This is the rear half of a small air motor's housing, 2,000 a year, holding 7 bar. From joint plane and shaft axis (mm), it needs half a chamber, 26 across and 6.3 deep with 2 mm corners; a front half with a 27.96 lip, 2.2 long, and a 28 × 1 O-ring, four M3 screws on a 35.2 circle at ±50° and ±130° from x and a 3 mm dowel at (16.5, −16.5); a 5 × 8 × 2.5 bearing 9.3 deep, behind a 1.5 mm O-ring on a 6.1 collar; and a barrier's 2.2 pegs at (±2.5, 8.7). Behind the chamber stand two 7 mm switch cases at x = ±10 with barbed holders, close to a magnet circling at the rear under a 31.5 snap-in cap; the machine mounts on a 37 h9 spigot and four M4 on a 34 square, and M3 heads at (±17.3, ±10.75) on the joint plane need a driver from behind.

The chamber must be round, tight and smooth, while the outside is a plain square with four notches for screw heads. I saw it from a 6063 extrusion that includes the notches, turn the bores, anodise it and polish where seals run.

The depth follows from a chain: 6.3 of chamber, a 0.7 web, a 7 mm switch well, a 0.8 web, then the cap's recess. Thin webs keep the housing short and the switches close to the magnet; the 0.7 web is the spot to watch in the pressure test.

The joint face stands back 0.1 mm, so the halves meet only on the lip's end and no air slips round the vane there. The bearing goes in from the chamber side, through the 8.8 mm seal gland. The scallops for the switch holders' barbs are 6.6 mm across, so their cutter passes down the 7 mm well and shifts 0.65 mm, leaving 0.35 mm before the rear recess, whose 32.7 groove catches the cap.

CAD program (FreeCAD, mm):

```python
"""Rear vane housing."""

import math
import FreeCAD as App
import Part
from FreeCAD import Vector

TAPS = {1.2: (0.25, 0.95), 1.6: (0.35, 1.25), 2.5: (0.45, 2.05), 3: (0.5, 2.5), 4: (0.7, 3.3), 5: (0.8, 4.2)}  # pitch, tap drill
DRILL_POINT = 140
MOUTH = 0.2  # chamfer at the mouth of a tapped or reamed hole
LEAD_IN = 0.3
PIN_ROOM = 0.6
SPIGOT_D = 37
SPIGOT_EDGE = 0.5
END_PITCH, MOUNT_M, MOUNT_DEEP = 34, 4, 6  # mounting holes M4 on a 34 square
UNIT_SCREW_X = 17.3
UNIT_SCREW_Y = 10.75
SHAFT_BEARING = (5, 8, 2.5, 6.2, 6.9)
SHAFT_RELIEF_D = 6.8
RELIEF_L = 0.3
HOUSING, HOUSING_CORNER = 40, 2.4
LAND_D, SEAM = 39, 0.3  # outside this circle the halves show a seam
LAND_GAP = 0.1  # inside it the rear half's face stands back, so that the halves bear on the lip alone
REAR_L, REAR_SPIGOT_L = 15.5, 2
CHAMBER_D, CHAMBER_HALF, CHAMBER_R = 26, 6.3, 2
LIP_D = 28
LIP_L = 2.2
CHAMBER_EASE = 0.05  # the seals' round corners lead them in over this eased edge; a chamfer would let air pass under them
GLAND_D, GLAND_MOUTH, GLAND_END, SHAFT_HOLE = 8.8, 9, 9.3, 5.4
CLAMP_CIRCLE = 35.2
CLAMP_ANGLES = (50, 130, 230, 310)
CLAMP_TAP_DEEP = 5.2
UNIT_PIN_REAR = 3.5
UNIT_PIN_HOLE = 3.1
UNIT_PIN = (16.5, -16.5)
NOTCH_R, NOTCH_FLAT = 3.1, 11.4
WELL_D, WELL_X, WELL_Z, WELL_DEEP = 7, 10, -10.5, 27.5
SCALLOP_D, SCALLOP_W, SCALLOP_Y, SCALLOP_SHIFT = 6.6, 2, 11.2, 0.65  # two in each well catch the holder's barbs
RECESS_D, RECESS_Z, SNAP_GROOVE_D, SNAP_GROOVE_W = 31.7, -14.8, 32.7, 1.55
GASKET_GROOVE_D = 30.6
GASKET_GROOVE_DEEP = 0.8
PEG_X = 2.5
PEG_Y = 8.7
PEG_HOLE = 2.35
PEG_HOLE_DEEP = 1.7
SIDES = (-1, 1)
UP = App.Rotation(Vector(1, 0, 0), -90)
BACK = App.Rotation(Vector(1, 0, 0), 180)


def four(x, y):
    return [(a * x, b * y) for a in SIDES for b in SIDES]


def on_circle(d, angles):
    return [(d / 2 * math.cos(math.radians(a)), d / 2 * math.sin(math.radians(a))) for a in angles]


END_HOLES = four(END_PITCH / 2, END_PITCH / 2)
CLAMP_SCREWS = on_circle(CLAMP_CIRCLE, CLAMP_ANGLES)


def point_length(d):
    return d / 2 / math.tan(math.radians(DRILL_POINT / 2))


def drill_depth(m, depth):
    """Depth of the tap drill's full diameter under a thread of that depth."""
    return depth + 1.6 * TAPS[m][0]


def outline(points):
    """A face through (u, v) points; a third number rounds that corner."""
    corners = [Vector(p[0], p[1], 0) for p in points]
    count = len(points)
    path = []
    for i, corner in enumerate(corners):
        if len(points[i]) == 2:
            path.append([corner])
            continue
        radius = points[i][2]
        back = (corners[i - 1] - corner).normalize()
        ahead = (corners[(i + 1) % count] - corner).normalize()
        middle = (back + ahead).normalize()
        half = back.getAngle(ahead) / 2
        reach = radius / math.tan(half)
        path.append([corner + back * reach, corner + middle * (radius / math.sin(half) - radius), corner + ahead * reach])
    edges = []
    for i, bend in enumerate(path):
        if len(bend) == 3:
            edges.append(Part.Arc(*bend).toShape())
        edges.append(Part.LineSegment(bend[-1], path[(i + 1) % count][0]).toShape())
    return Part.Face(Part.Wire(edges))


def mirrored(half):
    """A symmetric outline from its half on the +u side."""
    return [*half, *[(-p[0], *p[1:]) for p in reversed(half) if p[0]]]


def turned(points):
    """A solid of revolution about z from (radius, z) points."""
    face = outline(points).rotated(Vector(0, 0, 0), Vector(1, 0, 0), 90)
    return face.revolve(Vector(0, 0, 0), Vector(0, 0, 1), 360)


def drilled(d, depth, mouth=0):
    """A blind hole down from z = 0, with the drill's point."""
    rim = [(d / 2 + mouth, 0), (d / 2, -mouth)] if mouth else [(d / 2, 0)]
    return turned([(0, 0), *rim, (d / 2, -depth), (0, -depth - point_length(d))])


def flat_hole(d, depth, mouth):
    """A blind hole down from z = 0, with a flat floor."""
    return turned([(0, 0), (d / 2 + mouth, 0), (d / 2, -mouth), (d / 2, -depth), (0, -depth)])


def tapped(m, depth, mouth=MOUTH):
    """A blind tapped hole down from z = 0."""
    core, deep = TAPS[m][1], drill_depth(m, depth)
    rim = [(m / 2 + mouth, 0), (m / 2, -mouth)] if mouth else [(m / 2, 0)]
    return turned([(0, 0), *rim, (m / 2, -depth), (core / 2, -depth), (core / 2, -deep), (0, -deep - point_length(core))])


def placed(shape, points, rotation=App.Rotation()):
    """Copies of a shape, turned and moved to each point."""
    return [shape.transformed(App.Placement(Vector(*p), rotation).toMatrix()) for p in points]


def housing_section(notched):
    a, c = HOUSING / 2, HOUSING / 2 - HOUSING_CORNER
    run, rise = a - UNIT_SCREW_X, UNIT_SCREW_Y - NOTCH_FLAT / 2
    slope = math.atan2(rise, run) - math.asin(NOTCH_R / math.hypot(run, rise))  # the notch's slanted side is tangent to its round end
    top = UNIT_SCREW_Y + NOTCH_R
    notch = [(a, NOTCH_FLAT / 2), (UNIT_SCREW_X - NOTCH_R / math.tan(slope / 2), top, NOTCH_R), (a, top)] if notched else []
    quarter = [*notch, (a, c), (c, a)]
    return mirrored([*[(p[0], -p[1], *p[2:]) for p in reversed(quarter)], *quarter])


def housing_bore(end):
    """Chamber, gland and bearing seat of a housing half, from the chamber's corner out to z = end."""
    seat, floor = SHAFT_BEARING[1] / 2, GLAND_END + SHAFT_BEARING[2]
    return [(CHAMBER_D / 2, CHAMBER_HALF, CHAMBER_R), (GLAND_MOUTH / 2, CHAMBER_HALF), (GLAND_D / 2, CHAMBER_HALF + LEAD_IN), (GLAND_D / 2, GLAND_END),
            (seat + MOUTH, GLAND_END), (seat, GLAND_END + MOUTH), (seat, floor), (SHAFT_RELIEF_D / 2, floor), (SHAFT_RELIEF_D / 2, floor + RELIEF_L),
            (SHAFT_HOLE / 2, floor + RELIEF_L), (SHAFT_HOLE / 2, end), (0, end)]


def rear_bore(end):
    """The gasket's groove and the recess for the lip, then the rear half's part of the chamber."""
    return [(GASKET_GROOVE_D / 2, -LAND_GAP), (GASKET_GROOVE_D / 2, -GASKET_GROOVE_DEEP), (LIP_D / 2, -GASKET_GROOVE_DEEP), (LIP_D / 2, -LIP_L),
            (CHAMBER_D / 2 + CHAMBER_EASE, -LIP_L), (CHAMBER_D / 2, -LIP_L - LEAD_IN), *[(p[0], -p[1], *p[2:]) for p in housing_bore(-end)]]


end, snap = -REAR_L - REAR_SPIGOT_L, RECESS_Z - SNAP_GROOVE_W
seam = [(0, 0), (0, -LAND_GAP), (LAND_D / 2, -LAND_GAP), (LAND_D / 2, -SEAM), (HOUSING, -SEAM), (HOUSING, 0)]
spigot = [(SPIGOT_D / 2, -REAR_L), (HOUSING, -REAR_L), (HOUSING, end), (SPIGOT_D / 2 - SPIGOT_EDGE, end), (SPIGOT_D / 2, end + SPIGOT_EDGE)]
recess = [(0, RECESS_Z), (SNAP_GROOVE_D / 2, RECESS_Z), (SNAP_GROOVE_D / 2, snap), (RECESS_D / 2, snap), (RECESS_D / 2, end + LEAD_IN), (RECESS_D / 2 + LEAD_IN, end), (0, end)]

housing = outline(housing_section(True)).extrude(Vector(0, 0, end))
for points in ([(0, -LAND_GAP), *rear_bore(end)], seam, spigot, recess):
    housing = housing.cut(turned(points))

housing = housing.cut(placed(tapped(3, CLAMP_TAP_DEEP - LAND_GAP), [(x, y, -LAND_GAP) for x, y in CLAMP_SCREWS]))
housing = housing.cut(placed(drilled(UNIT_PIN_HOLE, UNIT_PIN_REAR - SEAM + PIN_ROOM, MOUTH), [(*UNIT_PIN, -SEAM)]))
housing = housing.cut(placed(tapped(MOUNT_M, MOUNT_DEEP), [(x, y, -REAR_L) for x, y in END_HOLES], BACK))
housing = housing.cut(placed(flat_hole(PEG_HOLE, PEG_HOLE_DEEP, MOUTH), [(s * PEG_X, PEG_Y, -CHAMBER_HALF) for s in SIDES]))

# wells for the rotation switches
housing = housing.cut(placed(flat_hole(WELL_D, WELL_DEEP, MOUTH), [(s * WELL_X, HOUSING / 2, WELL_Z) for s in SIDES], UP))
scallop = Part.makeCylinder(SCALLOP_D / 2, SCALLOP_W, Vector(0, 0, -SCALLOP_W / 2))
for place in placed(scallop, [(x, SCALLOP_Y, WELL_Z + shift) for x, shift in four(WELL_X, SCALLOP_SHIFT)], UP):
    housing = housing.cut(place)

result = housing.removeSplitter()
Part.show(result)
```
